Two of these stand between a machine's front plate and the bar that carries its wire straightener. That makes 1,000 a year.

From the plate's face: the bar is 12 mm square and its back must stand 18 mm off. The plate has two M4 threads, 15 mm apart along the bar, each in a recess 6 mm across and 2.4 mm deep. The bar has matching recesses in its back, with clearance holes through it for M4 screws from the front.

A snagged wire pulls along the bar with 80 N, 38 mm off the plate, and people will lean on the bar's free end, which sticks out well past the posts. The bar must not creep out of line when they do. The posts are in plain view, in a dry workshop.

The snag load tries to swing the bar round: 80 × 38 / 15 is about 200 N, pulling on one post and pushing on the other. A long M4 screw through each post takes the pull, so the post itself is a plain tube in compression, turned from free-cutting steel and nickel plated because it shows.

It is 10 mm in diameter and 18 mm long between its shoulders, with a 4.1 mm bore that keeps the screw central. Friction alone could let the bar slip when someone leans on it, so each end has a spigot of 5.95 mm for the 6 mm recesses. The spigots are 2.2 mm long and stop 0.2 mm short of the bottom, so the shoulders always seat first. Their edges are chamfered 0.3 mm to find the recess.

The spigots hold only once their play is used up. With 0.05 mm at each end of a post, the bar can shift 0.05 mm up or down from the middle there. Up at one post and down at the other is 0.1 mm in 15 mm, which makes about 1.1 mm at the free end, 161 mm past the posts. So the bar is fitted with its free end pressed down while the screws are tightened. The bar then sits up to 1.1 mm low there, but whoever leans on it finds the spigots already bearing.

The model, in build123d:

```python
"""Bar post. A spigot at each end keeps the bar from slipping when it is leant on"""

from build123d import *

RUN = 0.05  # play of a spigot in its recess; taken up by pressing the bar's free end down while its screws are tightened
LEAD_IN = 0.3
BAR_SIZE = 12
BAR_FRONT = -30
BAR_POST_D, BAR_POST_L = 10, -BAR_FRONT - BAR_SIZE
BAR_POST_BORE = 4.1
BAR_SPIGOT_D = 6
BAR_SPIGOT_L = 2.2

with BuildPart() as part:
    with Locations((0, 0, BAR_POST_L / 2)):
        Cylinder((BAR_SPIGOT_D - RUN) / 2, BAR_POST_L + 2 * BAR_SPIGOT_L)
        chamfer(part.edges().filter_by(GeomType.CIRCLE), LEAD_IN)
        Cylinder(BAR_POST_D / 2, BAR_POST_L)
    Hole(BAR_POST_BORE / 2)

result = part.part
```
